An upright wall separates the insulated chamber of a drying oven from the electrical bay on its left. y is measured back from the cabinet's front face, z up from the bench.

- It stands at x -165 from the cabinet's middle, between the floor at z 34 and the roof at z 469.
- The front frame's back is at y 1.5; its lip under the roof reaches back to y 18. The floor's rear lip begins at y 377; its bend, 2 mm in radius inside, starts to rise at y 375.
- The chamber slides in from the rear with two pipes already welded on. They cross the wall at y 346: one of 10 mm at z 345, one of 8 mm at z 368.
- A stay that steadies the pipes against their hoses takes M4 screws at y 320, z 332 and 380.
- Heater, earth and probe wires cross at z 400, 228 and 152, within a finger's reach of the open rear.
- A terminal block sits on a 4 mm stud at y 290, z 412. A cut-out's bracket is welded on around y 357, z 290.
- Power and signal wires are tied along the wall separately.
- 1,200 are needed each year.

Pipes that arrive already welded to the chamber decide this wall's shape: a closed hole could not pass them. A notch open to the rear, from y 336 and between z 335 and 377, lets them slide in with 5 mm to spare above, below and in front.

The wall carries only wires, a terminal block, a cut-out's bracket and the pipe stay, so 1 mm DC01 is enough. It is cut, folded, welded into the cabinet and powder coated with it. Lips of 13 mm at top and bottom and 10 mm at the front give the welds their faces. The top lip starts at y 22, behind the front frame's lip. The bottom lip ends at y 374. If it ran to y 376 like the top one, it would reach 1 mm into the floor's rear bend and foul it by 0.27 mm. Behind the lip's end the wall's lower edge is 2 mm above the floor, so the wall itself still runs to y 376.

Three 14 mm holes take grommets, so that no wire rubs on a cut edge. Their centres lie 20 mm from the rear edge, where a fitter can reach them. Eight 5 mm holes take push-in tie mounts, four for power and four for signals. Two 5.4 mm holes hold press-in nuts for the stay.

The model, in build123d:

```python
"""Partition. Between the insulation and the electrical bay.

Drawn lying flat: x here is the cabinet's y, y is the cabinet's z, and z runs to the right from the cabinet's x -165.
The lips turn toward -z, into the bay. The ways given to fold() are those of this drawing, not the cabinet's.
"""

from build123d import *

RIGHT = (1, 0, 0)
REAR = (0, 1, 0)
FRONT = (0, -1, 0)
UP = (0, 0, 1)
DOWN = (0, 0, -1)
CLINCH = {4: (5.4, 7.9, 2), 5: (6.4, 8.7, 2)}  # hole, body, high
HEIGHT = 438
FOOT_H = 32
BOTTOM_Z, MID_Z, TOP_Z = FOOT_H, FOOT_H + HEIGHT / 2, FOOT_H + HEIGHT
SHELL_T = 1
BASE_T = 2
FRAME_T = 1.5
PARTITION_T = 1
LIP = 18  # folded edges of shell, base and frame
FLOOR_Z = BOTTOM_Z + BASE_T
FRAME_SIDE_LIP = 360
PARTITION_LIP = 13
PARTITION_FRONT_LIP = 10
PARTITION_END = 376
FLOOR_LIP_END = 374  # 1 short of the floor's rear bend
PIPE_NOTCH = (336, 335, 377)  # from this y to the rear edge, between these heights
LEADS_Z = 400
GROMMETS, GROMMET_HOLE = [(356, z) for z in (LEADS_Z, 228, 152)], 14  # y, z, within a finger of the rear opening: heaters, earth, probe
TIE_MOUNTS = [  # y, z on the partition, and the way that the wires run: four for power, four for signals
    ((110, 160), REAR), ((210, 200), REAR), ((290, 228), REAR), ((240, 290), UP),
    ((90, 280), REAR), ((125, 215), DOWN), ((170, 115), REAR), ((290, 146), REAR),
]
STAY_SCREWS = [(320, 332), (320, 380)]
CERAMIC_BLOCK = (290, 412)


def strip(points, t, r, plane=Plane.XZ):
    """The section of a folded strip along its middle line, r inside the bends."""
    with BuildSketch(plane) as outline:
        with BuildLine():
            FilletPolyline(*points, radius=r + t / 2)
        trace(line_width=t)
    return outline.sketch


def fold(at, inward, leg):
    """The plane square to a bend, through the middle of its outer corner: x along the web, y along the leg."""
    return Plane(origin=at, x_dir=inward, z_dir=Vector(inward).cross(Vector(leg)))


def flange(edge, length, height, t, r=None):
    """A square bend and its leg; the web ends r + t short of the corner."""
    r = r or t
    with BuildPart() as bent:
        extrude(strip([(r + 1.5 * t, t / 2), (t / 2, t / 2), (t / 2, height)], t, r, edge), amount=length / 2, both=True)
    return bent.part


t, top = PARTITION_T, TOP_Z - SHELL_T
notch_y, notch_low, notch_high = PIPE_NOTCH
lip_from = LIP + 4
with BuildPart() as partition:
    with BuildSketch():
        with Locations((FRAME_T + 2 * t, FLOOR_Z + 2 * t)):
            Rectangle(PARTITION_END - FRAME_T - 2 * t, top - FLOOR_Z - 4 * t, align=Align.MIN)
        with Locations((PARTITION_END, (notch_low + notch_high) / 2)):
            RectangleRounded(2 * (PARTITION_END - notch_y), notch_high - notch_low, 5, mode=Mode.SUBTRACT)
        for places, d in ((GROMMETS, GROMMET_HOLE), ([at for at, _ in TIE_MOUNTS], 5), ([CERAMIC_BLOCK], 4), (STAY_SCREWS, CLINCH[4][0])):
            with Locations(*places):
                Circle(d / 2, mode=Mode.SUBTRACT)
    extrude(amount=t)
    add(flange(fold((FRAME_T, MID_Z, t), RIGHT, DOWN), FRAME_SIDE_LIP, PARTITION_FRONT_LIP, t))
    for z, inward, lip_to in ((FLOOR_Z, REAR, FLOOR_LIP_END), (top, FRONT, PARTITION_END)):
        add(flange(fold(((lip_from + lip_to) / 2, z, t), inward, DOWN), lip_to - lip_from, PARTITION_LIP, t))

result = partition.part
```
